Design the hub that joins an alternator's shaft to the flexible steel discs on a diesel's flywheel.

Datum: the engine's housing face, x positive toward the engine. The shaft has an 80 mm seat from x = −52, where a shoulder of 85 mm with a 1 mm chamfer on its edge begins, to x = 18. Its key is 22 mm wide, stands 5 mm out of the seat, and lies between x = −45 and 11.

The disc pack is 4.5 mm thick, and its engine side must lie at x = 25.4. The discs have a 100 mm centring bore and eight 13.5 mm holes on a 158 mm circle. A 6 mm clamping ring, bore 100.5 mm, lies on top, and M12 × 35 bolts come from the engine's side. There is no access for nuts.

Torque is 1,530 N m steady and 1,680 at peak, at 1,500 rpm, with the pulses of a six-cylinder engine. No play is allowed. 300 a year.

Pulsing torque would hammer a key that has play, so the fit must carry the load and the key is only a second line. The bore is 79.94 mm, a shrink of 0.06 on the 80 mm seat. With a 130 mm neck this presses with about 48 MPa. At a friction of 0.12 it holds roughly 3.5 kN m, twice the peak.

The pack's far side lies at 25.4 and it is 4.5 thick, which puts the hub's face at x = 20.9. The back stops at the shoulder, x = −52, with a 0.5 mm lead-in for shrinking on. The lead-in opens to 80.94 mm and the shoulder's flat ends at 83, which leaves a ring 1 mm wide to stop against. A lead-in of 1.5 mm would open to 82.94 mm and leave only 0.03 mm, and a hot hub would ride up the shoulder's chamfer. A pilot of 99.9 mm stands 8 mm proud, through the discs and into the ring.

The flange is 190 mm across and 28 mm thick, with eight M12 threads right through. The bolts reach 35 − 10.5 = 24.5 mm into it.

I turn it from C45. Bore, pilot and face are cut in one chucking, so the discs run true to the shaft. The keyway is broached, and the hub is blackened.

The part in FreeCAD (millimetres):

```python
"""Coupling hub."""

import math
import FreeCAD as App
import Part
from FreeCAD import Vector


def on_circle(radius, angle):
    return radius * math.cos(math.radians(angle)), radius * math.sin(math.radians(angle))


def bolt_circle(d, count):
    return [on_circle(d / 2, 360 * k / count) for k in range(count)]


DISC_FLOOR = 25.4
DISC_T = 1.5
DISCS = 3
DISC_PILOT = 100
HUB_CIRCLE = 158
HUB_BOLTS = 8
HUB_FACE, HUB_BACK, HUB_D, HUB_FLANGE, HUB_FLANGE_T, HUB_PILOT_L = DISC_FLOOR - DISCS * DISC_T, -52, 130, 190, 28, 8
SHRINK = 0.06
LEAD_IN = 0.5  # short, so that the hub's back still meets the flat of the shaft's shoulder
KEY, KEY_SEATS, KEYWAY_DEEP = (56, 22, 14), ((-17, 80), (-122, 85), (-340, 90)), 9  # at x, in diameter
KEYWAY_RISE = KEY[2] - KEYWAY_DEEP + 0.4


def turned(*corners):
    """Revolves corners (x, radius) about the x axis."""
    points = [Vector(x, radius, 0) for x, radius in corners]
    face = Part.Face(Part.makePolygon(points + points[:1]))
    return face.revolve(Vector(0, 0, 0), Vector(1, 0, 0), 360)


def keyway(span, d):
    start, end = span
    return Part.makeBox(end - start, KEY[1], d / 2 + KEYWAY_RISE, Vector(start, -KEY[1] / 2, 0))


def bore_profile(front, back, seat):
    """Corners (x, radius) of a bore that is shrunk onto a seat, with a chamfer at the end that goes on first."""
    radius = (seat - SHRINK) / 2
    return [(front, radius), (back + math.copysign(LEAD_IN, front - back), radius), (back, radius + LEAD_IN)]


def hub_profile():
    """Corners (x, radius) of the outside, from the back."""
    neck, rim, pilot, under, nose = HUB_D / 2, HUB_FLANGE / 2, DISC_PILOT / 2 - 0.05, HUB_FACE - HUB_FLANGE_T, HUB_FACE + HUB_PILOT_L
    return [(HUB_BACK, neck - 1), (HUB_BACK + 1, neck), (under - 3, neck), (under, neck + 3), (under, rim - 1), (under + 1, rim),
            (HUB_FACE - 1, rim), (HUB_FACE, rim - 1), (HUB_FACE, pilot), (nose - 1, pilot), (nose, pilot - 1)]


seat, nose = KEY_SEATS[0][1], HUB_FACE + HUB_PILOT_L
part = turned(*hub_profile(), *bore_profile(nose, HUB_BACK, seat))
for y, z in bolt_circle(HUB_CIRCLE, HUB_BOLTS):  # tapped M12
    part = part.cut(Part.makeCylinder(12 / 2, HUB_FLANGE_T, Vector(HUB_FACE - HUB_FLANGE_T, y, z), Vector(1, 0, 0)))
part = part.cut(keyway((HUB_BACK, nose), seat))

result = part.removeSplitter()
Part.show(result)
```
